A small indoor racing quadcopter needs a cover over its electronics. Coordinates in mm: x from the centreline, y aft from the craft's centre, z from the floor.

- It sits on the frame's rim at z 31. The rim's half width is 6.5 at y -40.6, 11 at y -32.5, 17 from y 7 to 23, and 10.5 at y 34.5. A tab stands on it at the nose, from y -40.5 to -39.6: 10.4 wide at its foot, 6.6 at its top and 1.9 high.
- The frame offers screw holes from below at (±15.35, 11.6), z 31, and at (0, -19.8) on a post 43 high. Their 1.4 mm thread-forming screws reach 3 mm above them. Pins 1 across and 1.2 high stand at (±15.35, 15.4).
- The camera's lens, 9.9 across, points forward at z 40.8 and ends at y -44.4. It needs shelter from knocks. The camera's board reaches z 46.8 at y -32.
- The flight board is 26.6 wide and runs from y -14 to 25, with its top at z 33.4. The video transmitter, 16 wide, reaches z 44.3 at y -27.
- Two antennas inside work at 2.4 and 5.8 GHz.
- At the tail, a lamp's tongue 9.6 wide and two leads reaching z 42.1 pass out.
- The craft may be 55 high.
- It goes on after the camera. 50,000 a year.

Two antennas under the cover rule out metal. ABS passes both bands, and moulding suits the volume and the curved shape. The wall is 1 mm.

The roof peaks at 49.2 mm over the camera and slopes down to the tail. A hood runs forward to y -46.4, 2 mm past the lens, so a flat upright object that strikes the nose meets the hood before the lens. The wall round the lens is set back under it. That recess cannot be drawn upward, so the mould has one slide at the nose.

The lens opening is 10.6 mm wide and 11 mm high. The extra height helps because the cover has to slide over the lens with its tail raised before it swings down.

Three bosses with 1.1 mm pilots take screws from below, so no heads show on top. Two 1.2 mm sockets fit the pins. A notch 11 mm wide and up to z 42.5 lets the tongue and leads out at the tail. Flat fins run along the sides, each with a window below it.

CAD program (FreeCAD, mm):

```python
"""Canopy."""

import math
import FreeCAD as App
import Part
from FreeCAD import Vector

DRAFT = 1
BORE_DRAFT = 0.6
LEAD_IN = 0.3
PILOT = 1.1
BOSS_D = 3.1
DOWEL_HOLE = 1.2
WALL = 1
TUB = [(6.5, -40.6), (11, -32.5), (17, 7), (17, 23), (10.5, 34.5)]
DECK_Z = 31
NOSE_TAB = (5.2, 3.3, 1.9)  # half widths at foot and top, height
POST_Y = -19.8
POST_TOP = 43
COLUMN = (15.35, 11.6)
SIDE_DOWEL = (COLUMN[0], 15.4)  # the frame's pins
HOOD = [(-46.4, 6.3, 49.1, 2), (-44, 8.7, 49.2, 3), (-40.5, 10.3, 49.2, 3.5), (-35, 11.2, 48.9, 3.3)]
BACK = [HOOD[-1], (-31, 11.2, 48.7, 1.7), (0, 10.1, 46.8, 1.7), (32.5, 8.9, 44, 1.7), (35.5, 8.7, 43.2, 1.7)]
TAIL_Y = TUB[-1][1]
SIDE_LEAN, CROWN = 2, 0.7
FACE, FACE_LEAN, FACE_R = [(9.3, -41.5), (10.3, -33)], 6, 3.2  # the wall round the lens, set back under the hood
HOOD_FOOT, HOOD_SLANT = (-34.6, 33.8), 39  # the hood's edge leans forward from here
HOOD_ARCH = [(8.9, 37), (8.4, 42.5), (6.4, 46), (4.2, 47.9)]
FIN = [(10.4, -34.6), (14.2, -32.8), (17.1, 6.6), (9, 6.6)]
FIN_ROOT, FIN_RISE, FIN_DROOP = (11, -33.5, 33.8), 4.5, 18
SKIRT = [(10.4, -34.6), (14.1, -32.8), (14.1, -31.6), (11.5, -30.6), (14.4, -10), (9, -10)]
SHOULDER = [(8, -0.4), (17, 6.4), (17, 23), (8.4, 34.3)]
SHOULDER_TOP = 35.9
TAB_PEAK, TAB_FALL, TAB_DROOP = (10, 1.5, 40), 9.5, 21
TAIL_NOTCH_W, TAIL_NOTCH_TOP = 11, 42.5
BROW, BROW_OUT = (7, 4.4, 3.9), 0.3  # the lip round the nose's notch: half widths at foot and top, height
LENS_OPENING, LENS_OPENING_DROP = (10.6, 11), 0.2
LENS_Z = 40.8


def tan(degrees):
    return math.tan(math.radians(degrees))


def both_sides(half):
    """A whole outline from its left half."""
    return [*half, *((-x, y) for x, y in reversed(half))]


def pair(x, y):
    return [(x, y), (-x, y)]


def inset(points, by):
    """The polygon with each side moved inward."""
    turn = math.copysign(1, sum(a[0] * b[1] - a[1] * b[0] for a, b in zip(points, points[1:] + points[:1])))
    moved = []
    for before, corner, after in zip(points[-1:] + points[:-1], points, points[1:] + points[:1]):
        u = (Vector(*corner, 0) - Vector(*before, 0)).normalize()
        v = (Vector(*after, 0) - Vector(*corner, 0)).normalize()
        shift = Vector(-u.y - v.y, u.x + v.x, 0) * (turn * by / (1 + u.dot(v)))
        moved.append((corner[0] + shift.x, corner[1] + shift.y))
    return moved


def level(points, z):
    """Plan points at height z."""
    return [Vector(x, y, z) for x, y in points]


def upright(points, y):
    """Front view points at depth y."""
    return [Vector(x, y, z) for x, z in points]


def outline(corners):
    return Part.Face(Part.makePolygon([*corners, corners[0]]))


def drafted(points, start, end, draft=DRAFT, place=level):
    """A polygon extruded from start to end; it narrows by the draft, or widens if that is negative."""
    foot = place(points, start)
    top = place(inset(points, abs(end - start) * tan(draft)), end)
    sides = [outline([a, b, d, c]) for a, b, c, d in zip(foot, foot[1:] + foot[:1], top, top[1:] + top[:1])]
    return Part.Solid(Part.Shell([outline(foot), outline(top), *sides]))


def oblong(x0, x1, y0, y1):
    return [(x0, y0), (x1, y0), (x1, y1), (x0, y1)]


def pin(d, start, end, draft=BORE_DRAFT):
    """A round boss on the z axis, d across at start, narrowing down toward end."""
    tip = d / 2 - (start - end) * tan(draft)
    return Part.makeCone(tip, d / 2, start - end, Vector(0, 0, end))


def pilot_hole(d, start, end):
    """A cored hole with a lead-in at its mouth."""
    mouth = Part.makeCone(d / 2 + LEAD_IN / 2, d / 2, LEAD_IN, Vector(0, 0, start))
    return mouth.fuse(Part.makeCylinder(d / 2, end - start - LEAD_IN, Vector(0, 0, start + LEAD_IN)))


def across(profile, half):
    """A side view extruded to both sides."""
    return outline([Vector(-half, y, z) for y, z in profile]).extrude(Vector(2 * half, 0, 0))


def trimmed(shape, at, normal):
    """The shape without what lies beyond a plane, on the side its normal points to."""
    block = Part.makeBox(200, 200, 200, Vector(-100, -100, 0))
    block.Placement = App.Placement(at, App.Rotation(Vector(0, 0, 1), normal))
    return shape.cut(block)


def mirrored(shape):
    return shape.mirror(Vector(0, 0, 0), Vector(1, 0, 0))


def roof_section(y, half, crown, radius, wall=0):
    low = DECK_Z - 2
    half, crown, radius = half - wall, crown - wall, radius - wall
    eave = Vector(half - (crown - CROWN - DECK_Z) * tan(SIDE_LEAN), y, crown - CROWN)
    foot = half + (DECK_Z - low) * tan(SIDE_LEAN)
    # the rounding between the leaning side and the arched top
    arch_r = (eave.x**2 + CROWN**2) / (2 * CROWN)
    hub = Vector(0, y, crown - arch_r)
    lean = math.radians(SIDE_LEAN)
    out, up = Vector(math.cos(lean), 0, math.sin(lean)), Vector(-math.sin(lean), 0, math.cos(lean))
    reach = (eave - hub).dot(out) - radius
    middle = hub + out * reach + up * math.sqrt((arch_r - radius)**2 - reach**2)
    slope = (middle - hub).normalize()
    right = [middle + way * radius for way in (out, (out + slope).normalize(), slope)]
    left = [Vector(-p.x, y, p.z) for p in right]
    return Part.Wire([
        *Part.makePolygon([left[0], Vector(-foot, y, low), Vector(foot, y, low), right[0]]).Edges,
        Part.Arc(right[0], right[1], right[2]).toShape(),
        Part.Arc(right[2], Vector(0, y, crown), left[2]).toShape(),
        Part.Arc(left[2], left[1], left[0]).toShape(),
    ])


def roof(wall=0):
    """The hood and back, reaching below the deck."""
    hood = Part.makeLoft([roof_section(*row, wall) for row in HOOD], True, False, False, 8)
    back = Part.makeLoft([roof_section(*row, wall) for row in BACK], True, True)
    return hood.fuse(back)


def under_slope(points, at, rise, droop, lower=0, draft=DRAFT):
    """A drafted prism on the deck, under a face that passes through at, rises toward the tail and droops outward."""
    prism = drafted(points, DECK_Z, TAB_PEAK[2] + 2, draft)
    return trimmed(prism, Vector(at[0], at[1], at[2] - lower), Vector(tan(droop), -tan(rise), 1))


def face_block(wall=0):
    """The rounded block that the wall round the lens belongs to."""
    (x0, y0), (x1, y1) = FACE
    plan = inset(both_sides([(x0, y0 - 1), (x1, y1), (x1 + 2, y1 + 1), (x1 + 2, TAIL_Y)]), wall)
    block = drafted(plan, DECK_Z - 1, HOOD[0][2] + 1, BORE_DRAFT)
    block = trimmed(block, Vector(0, y0 + wall, DECK_Z), Vector(0, -1, tan(FACE_LEAN)))
    corners = [e for e in block.Edges
               if e.Length > 15 and e.CenterOfMass.y < y1 - 2 and DECK_Z < e.CenterOfMass.z < HOOD[0][2]]
    return block.makeFillet(FACE_R - wall, corners)


def brow():
    """The lip that stands out round the notch in the nose."""
    foot, top, high = BROW
    face = lambda less: both_sides([(foot - less, DECK_Z - 1), (foot - less, DECK_Z + 0.6), (top - less / 2, DECK_Z + high - less)])
    root = outline(upright(face(0), FACE[0][1] + 0.6))
    front = outline(upright(face(1.1), FACE[0][1] - BROW_OUT))
    return Part.makeLoft([root.OuterWire, front.OuterWire], True, True)


def lens_slot(y, z):
    """The lens's opening, an upright slot."""
    r = LENS_OPENING[0] / 2
    h = LENS_OPENING[1] / 2 - r
    a, b, c, d = upright([(-r, z - h), (-r, z + h), (r, z + h), (r, z - h)], y)
    return Part.Face(Part.Wire([
        Part.LineSegment(a, b).toShape(),
        Part.Arc(b, Vector(0, y, z + h + r), c).toShape(),
        Part.LineSegment(c, d).toShape(),
        Part.Arc(d, Vector(0, y, z - h - r), a).toShape(),
    ]))


def hood_recess():
    """What lies under the hood and ahead of the wall round the lens, with the lens's opening."""
    y, z = HOOD_FOOT
    top, front = HOOD[0][2] + 4, HOOD[0][0] - 30
    recess = across([(y, DECK_Z), (y, z), (y - (top - z) * tan(HOOD_SLANT), top), (front, top), (front, DECK_Z)], 16)
    recess = recess.fuse(drafted(both_sides(HOOD_ARCH), FACE[0][1] + 4.5, HOOD[0][0] - 3, -DRAFT, upright))
    recess = recess.cut(face_block()).cut(brow())
    opening = lens_slot(FACE[0][1] + 3 * WALL, LENS_Z - LENS_OPENING_DROP).extrude(Vector(0, -3 * WALL, 0))
    return recess.fuse(opening).removeSplitter()


def canopy_room():
    """The inside, with the windows under the fins and the notches in nose and tail."""
    foot, top, high = NOSE_TAB
    window_y = (SKIRT[-1][1], SHOULDER[1][1] + 0.1)
    shoulder = inset(both_sides(SHOULDER), WALL)
    side = under_slope([(0, -30), (SKIRT[3][0] - WALL, -30), (SKIRT[4][0] - WALL, window_y[0]), (20, window_y[0]), (20, window_y[1]), (0, window_y[1])],
                       FIN_ROOT, FIN_RISE, FIN_DROOP, WALL)
    side = side.fuse(under_slope([(0, shoulder[0][1]), *shoulder[:4], (0, shoulder[3][1])], TAB_PEAK, -TAB_FALL, TAB_DROOP, WALL + 0.1))
    nose_notch = outline(upright(both_sides([(foot + 0.2, DECK_Z), (top + 0.1, DECK_Z + high + 0.1)]), FACE[0][1] - 0.5))
    room = roof(WALL).common(face_block(WALL))
    room = room.multiFuse([side, mirrored(side)])
    room = room.fuse(drafted(shoulder, DECK_Z, SHOULDER_TOP - WALL))
    room = room.fuse(drafted(oblong(-TAIL_NOTCH_W / 2, TAIL_NOTCH_W / 2, TAIL_Y - 2, TAIL_Y + 2), DECK_Z, TAIL_NOTCH_TOP))
    room = room.fuse(nose_notch.extrude(Vector(0, 2.5, 0)))
    return room.removeSplitter()


def make_canopy():
    shoulders = drafted(both_sides(SHOULDER), DECK_Z, SHOULDER_TOP + 1)
    shoulders = trimmed(shoulders, Vector(0, 0, SHOULDER_TOP), Vector(0, 0, 1))
    rims = [e for e in shoulders.Edges
            if e.BoundBox.ZMin > SHOULDER_TOP - 0.01 and abs(e.CenterOfMass.x) > 1 and e.CenterOfMass.y > SHOULDER[1][1]]
    shoulders = shoulders.makeFillet(1.1, rims)

    side = under_slope(FIN, FIN_ROOT, FIN_RISE, FIN_DROOP)
    side = side.cut(under_slope(oblong(8, 20, FIN[0][1] - 1, FIN[2][1] + 1), FIN_ROOT, FIN_RISE, FIN_DROOP, WALL))
    side = side.fuse(under_slope(SKIRT, FIN_ROOT, FIN_RISE, FIN_DROOP, WALL / 2))
    side = side.fuse(under_slope(inset(SHOULDER, 0.1), TAB_PEAK, -TAB_FALL, TAB_DROOP)).removeSplitter()

    boss = pin(BOSS_D - 0.2, SHOULDER_TOP + 1, DECK_Z).translated(Vector(*COLUMN, 0))
    boss = boss.common(under_slope(SHOULDER, TAB_PEAK, -TAB_FALL, TAB_DROOP, WALL / 2))

    front, high = HOOD[0][0] - 1, 20
    canopy = roof().common(across([(front, DECK_Z), (TAIL_Y, DECK_Z), (TAIL_Y - high * tan(DRAFT), DECK_Z + high), (front, DECK_Z + high)], 20))  # an upright tail
    canopy = canopy.cut(hood_recess())
    canopy = canopy.fuse(shoulders).fuse(side).fuse(mirrored(side)).removeSplitter()
    canopy = canopy.cut(canopy_room())

    # three screw bosses and the sockets for two dowels
    post = Vector(0, POST_Y, 0)
    bosses = [pin(BOSS_D, POST_TOP + 4.5, POST_TOP).translated(post), boss, mirrored(boss)]
    holes = [pilot_hole(PILOT, POST_TOP, POST_TOP + 4).translated(post)]
    for x, y in pair(*COLUMN):
        holes.append(pilot_hole(PILOT, DECK_Z, SHOULDER_TOP - WALL - 0.2).translated(Vector(x, y, 0)))
    for x, y in pair(*SIDE_DOWEL):
        bosses.append(pin(BOSS_D - 0.4, SHOULDER_TOP - 0.7, DECK_Z).translated(Vector(x, y, 0)))
        holes.append(pilot_hole(DOWEL_HOLE, DECK_Z, SHOULDER_TOP - WALL - 0.2).translated(Vector(x, y, 0)))
    canopy = canopy.multiFuse(bosses).removeSplitter()
    for hole in holes:
        canopy = canopy.cut(hole)
    return canopy.removeSplitter()


result = make_canopy()
Part.show(result)
```
